Gear case of an anchor that screws itself to a tree. Depths count back from the cover's joint face; the roll shaft is the centre.

- Two spindles at ±40. Wheels 33.6 across, 2.5 to 10 deep with their slide. Tail bushes: seat 9 × 4, from 21.5 deep.
- Load cells, 18 across, seated 26.5 deep behind the bushes. They pull toward the cover with 150 N each, 510 at most. A cap covers each, on M3 screws at (±40, ±14.5), 27.5 deep.
- Two servos at ±18.4: faces 27.5 deep, 23 long, 20 wide, from −9.5 to 24.5 high. Horns 16 across; M2 threads on 16 × 30, centred at 7.5.
- Cover: M3 screws at ±20.5, ±15.5; 3 mm dowels at (27, 16) and (−27, −16).
- Roll shaft 8 mm; its stop post 16 above it. An M3 set screw holds the shaft from below, 41.5 deep.
- On an arm: a yoke that swings 60° each way about the roll shaft. Its rear leg is 58.4 deep, its web 58 from the shaft's axis; the shims of its rear bearing, 10 across, lie on the housing 56.5 deep.
- A harness clip on one side or the other: M3 screw at ±31, 15 below the shaft, 42.5 deep.
- On the torso: a plate 55.5 deep, M3 screws at (±26, −15) and (±13, 29.5), and a 10.8 mm hole at the centre.
- A 50 × 42 circuit board on top, its underside 35.5 high; M3 screws at ±8, 33.5 deep.
- Six a year.

Bores, servo bays, bosses and cable eyes in one body, six times a year: that is a job for PA12 powder printing, with the bores upright. Printed holes aren't true enough for gears, so the seats are reamed afterwards. The dowel holes are reamed through housing and cover together, and the other seats are placed from them.

The case opens toward the cover. The cells pull on its 6 mm floor and so press its rim onto the cover; the cover's screws don't carry the pull. The rim is 2 mm thick and clears the wheels by 0.7.

Holes of 16.2 mm in the floor centre each servo by its horn. Behind the floor, a 14 mm column between the servos carries the roll shaft, with 1.4 mm free on each side. The stop post's shank sits 12 mm deep in the column, so its thread isn't bent. Screws that end in the housing go into brass inserts, since threads in nylon wear. A window in the lower rail saves weight and gives the servos air.

The part in CadQuery (millimetres):

```python
"""Anchor housing. A gear case open to the front, with a bay for each screw servo behind it. The screws pull on its floor, and so press its rim on the cover.

Y runs toward the cover, from 0 on the inside of the floor; the cover's joint face is at y = 21.5. Z is up, and the roll shaft lies on the Y axis."""

import math
import cadquery as cq

M2_CLEAR = 2.4
M3_CLEAR = 3.4
INSERT_D = 4
INSERT_HOLE_L = 6.5
LEAD_IN = 0.5
EDGE = 0.3
SMALL_HEAD = 9.5
SMALL_TAIL = 24.5
SMALL_DISC_D = 16
SMALL_FACE_GRID = (16, 30)
SMALL_FACE_MID = 7.5
BOSS_D = 8
STOP_R = 16
POST_D = 5
STOP_SUNK = 12
ROLL_D = 8
SCREW_X = 40
MODULE = 0.6
PINION_TEETH = 18
WHEEL_TEETH = 54
HORN_PLAY = 0.2
PINION_X = SCREW_X - MODULE * (PINION_TEETH + WHEEL_TEETH) / 2
CASE_R = 19.5
CASE_RIM = 2
CASE_FLOOR_T = 6
CASE_DEPTH = 21.5
COVER_GRID, DOWEL, DOWEL_POINTS, DOWEL_PRESS = (41, 31), (3, 10), [(-27, -16), (27, 16)], 0.03
HOUSING_BACK, HOUSING_W, HOUSING_TOP, HOUSING_BAR = 34, 62, 33.5, (36, 8)
HUB_D, HUB_BOSS, HOUSING_WINDOW = 14, (10.5, 1), (42, 20)
MOUNT_POINTS = [(-26, -15), (26, -15), (-13, 29.5), (13, 29.5)]
LOCK_Y, LOCK_L, ANCHOR_CLIP_AT = -20, 8, (-21, -15)  # the roll shaft's set screw; the lead's clip
LUG, LUG_X, LUG_Y, LUG_EYE_D = (8, 4, 18), 36, -2, 4  # guides the leads of a load cell
TAIL_D = 6
REAR_BUSH = (TAIL_D, 9, 14)
CELL_D = 18
CELL_SUNK = 1
CELL_PLAY = 0.5
RIB_T = 3
SENSOR_EAR_Z = 14.5
SMALL_BOARD_Y = -2
SMALL_BOARD_HOLE_X = 8
SMALL_BOARD_LIFT = 2
SMALL_BOARD_HOLE_Y = -10
ANCHOR_PORTS = {"bus": (17.5, -12), "screw": (21, 2), "cell": (17, 16), "encoder": (0, -17.5)}  # all but the last on both sides


def across_y(y):
    """A sketch plane at y with the piece's X and Z; a negative extrusion runs toward +Y."""
    return cq.Workplane("XZ", origin=(0, y, 0))


def toward_cover(y, x=0, z=0):
    """A plane that faces +Y; its points are (z, x)."""
    return cq.Workplane("ZX", origin=(x, y, z))


BOARD_FACE = cq.Workplane("XY", origin=(0, SMALL_BOARD_Y + SMALL_BOARD_HOLE_Y, HOUSING_TOP + SMALL_BOARD_LIFT))
BOARD_POINTS = [(-SMALL_BOARD_HOLE_X, 0), (SMALL_BOARD_HOLE_X, 0)]
LOCK_FACE = cq.Workplane("YX", origin=(0, LOCK_Y, -ROLL_D / 2 - LOCK_L))
LUG_EYE_Z = CASE_R + LUG[2] - LUG[0] / 2

back = -HOUSING_BACK
cavity = (
    across_y(0)
    .slot2D(2 * SCREW_X + 2 * (CASE_R - CASE_RIM), 2 * (CASE_R - CASE_RIM))
    .extrude(-CASE_DEPTH)
    .cut(
        across_y(0)
        .rarray(COVER_GRID[0], COVER_GRID[1] + BOSS_D, 2, 2)
        .slot2D(2 * BOSS_D, BOSS_D, 90)
        .extrude(-CASE_DEPTH)
    )
    .cut(
        across_y(0)
        .pushPoints([(x, z + math.copysign(BOSS_D / 2, z)) for x, z in DOWEL_POINTS])
        .slot2D(BOSS_D + DOWEL[0] + 3.5, DOWEL[0] + 3.5, 90)
        .extrude(-CASE_DEPTH)
    )
    .cut(across_y(0).circle(HUB_D / 2).extrude(-CASE_DEPTH))
)
housing = (
    across_y(-CASE_FLOOR_T)
    .slot2D(2 * SCREW_X + 2 * CASE_R, 2 * CASE_R)
    .extrude(-CASE_FLOOR_T - CASE_DEPTH)
    .cut(cavity)
)
housing = housing.union(
    across_y(-CASE_FLOOR_T)
    .center(0, (SMALL_TAIL + 3) / 2)
    .rect(HOUSING_W + 2, SMALL_TAIL + 3)
    .extrude(-CASE_FLOOR_T)
    .edges("|Y")
    .fillet(3)
)

floor = CASE_R - SMALL_HEAD - 1
bay_l = HOUSING_BACK - CASE_FLOOR_T
housing = (
    housing.union(
        across_y(back)
        .center(0, floor / 2 - CASE_R)
        .rect(HOUSING_W, floor)
        .extrude(-bay_l)
        .edges("|Y")
        .fillet(3)
    )
    .union(
        across_y(back)
        .center(0, (HOUSING_TOP - CASE_R) / 2)
        .rect(HUB_D, HOUSING_TOP + CASE_R)
        .extrude(-bay_l)
    )
    .union(
        across_y(back)
        .center(0, HOUSING_TOP - HOUSING_BAR[1] / 2)
        .rect(*HOUSING_BAR)
        .extrude(-bay_l)
        .edges("|Y")
        .fillet(2)
    )
)

# saves weight, and gives the servos air
housing = housing.cut(
    cq.Workplane("XY", origin=(0, (back - CASE_FLOOR_T) / 2, -HUB_D / 2))
    .rect(*HOUSING_WINDOW)
    .extrude(-CASE_R)
    .edges("|Z")
    .fillet(3)
)

housing = housing.union(
    cq.Workplane(BOARD_FACE.plane).pushPoints(BOARD_POINTS).circle(BOSS_D / 2 - 0.5).extrude(-SMALL_BOARD_LIFT)
)

# rib under the board's sockets
top, front = HOUSING_TOP + SMALL_BOARD_LIFT, SMALL_BOARD_Y + ANCHOR_PORTS["cell"][1]
housing = housing.union(
    cq.Workplane("YZ", origin=(-RIB_T / 2, 0, 0))
    .polyline([(-CASE_FLOOR_T, CASE_R - 1), (front, CASE_R - 1), (front, top), (front - 4, top), (-CASE_FLOOR_T, SMALL_TAIL)])
    .close()
    .extrude(RIB_T)
)

lugs = (
    across_y(LUG_Y + LUG[1] / 2)
    .pushPoints([(s * LUG_X, CASE_R + LUG[2] / 2) for s in (-1, 1)])
    .rect(LUG[0], LUG[2])
    .extrude(LUG[1])
    .edges("|Y and >Z")
    .fillet(2)
    .cut(
        across_y(LUG_Y + LUG[1] / 2)
        .pushPoints([(s * LUG_X, LUG_EYE_Z) for s in (-1, 1)])
        .circle(LUG_EYE_D / 2)
        .extrude(LUG[1])
    )
)
housing = housing.union(lugs)

housing = (
    housing.union(across_y(back).circle(HUB_BOSS[0] / 2).extrude(HUB_BOSS[1]))
    .faces("<Y")
    .edges()
    .chamfer(EDGE)
)

housing = housing.union(cq.Workplane(LOCK_FACE.plane).circle(BOSS_D / 2).extrude(-LOCK_L))
housing = housing.copyWorkplane(LOCK_FACE).pushPoints([(0, 0)]).hole(M3_CLEAR, LOCK_L + 1)
housing = housing.cut(across_y(0).circle(ROLL_D / 2).extrude(2 * HOUSING_BACK, both=True))

housing = (
    housing.copyWorkplane(toward_cover(0))
    .pushPoints([(0, -SCREW_X), (0, SCREW_X)])
    .cskHole(REAR_BUSH[1], REAR_BUSH[1] + 2 * LEAD_IN, 90, CASE_FLOOR_T)
)
# seats of the load cells
housing = (
    housing.copyWorkplane(across_y(-CASE_FLOOR_T))
    .pushPoints([(-SCREW_X, 0), (SCREW_X, 0)])
    .hole(CELL_D + CELL_PLAY, CELL_SUNK)
)
# centres the servo by its horn
housing = (
    housing.copyWorkplane(toward_cover(0))
    .pushPoints([(0, -PINION_X), (0, PINION_X)])
    .hole(SMALL_DISC_D + HORN_PLAY, CASE_FLOOR_T)
)
housing = (
    housing.copyWorkplane(toward_cover(CASE_DEPTH))
    .pushPoints([(z, x) for x, z in DOWEL_POINTS])
    .hole(DOWEL[0] - DOWEL_PRESS, DOWEL[1])
)
for s in (-1, 1):
    housing = (
        housing.copyWorkplane(toward_cover(0, s * PINION_X, SMALL_FACE_MID))
        .rarray(SMALL_FACE_GRID[1], SMALL_FACE_GRID[0], 2, 2)
        .cboreHole(M2_CLEAR, 4.4, 2.2, CASE_FLOOR_T)
    )
# the stop post's shank bears in this, not its thread
housing = housing.copyWorkplane(across_y(back)).pushPoints([(0, STOP_R)]).hole(POST_D, STOP_SUNK)

inserts = [
    toward_cover(CASE_DEPTH).rarray(COVER_GRID[1], COVER_GRID[0], 2, 2),
    across_y(back).pushPoints(MOUNT_POINTS),
    across_y(STOP_SUNK - HOUSING_BACK).pushPoints([(0, STOP_R)]),
    cq.Workplane(BOARD_FACE.plane).pushPoints(BOARD_POINTS),
    across_y(-CASE_FLOOR_T).rarray(2 * SCREW_X, 2 * SENSOR_EAR_Z, 2, 2),
    cq.Workplane(LOCK_FACE.plane),
    cq.Workplane("YZ", origin=(HOUSING_W / 2, *ANCHOR_CLIP_AT)),
    cq.Workplane("ZY", origin=(-HOUSING_W / 2, *ANCHOR_CLIP_AT)),
]
for places in inserts:
    housing = housing.cut(places.circle(INSERT_D / 2).extrude(-INSERT_HOLE_L))

result = housing
```
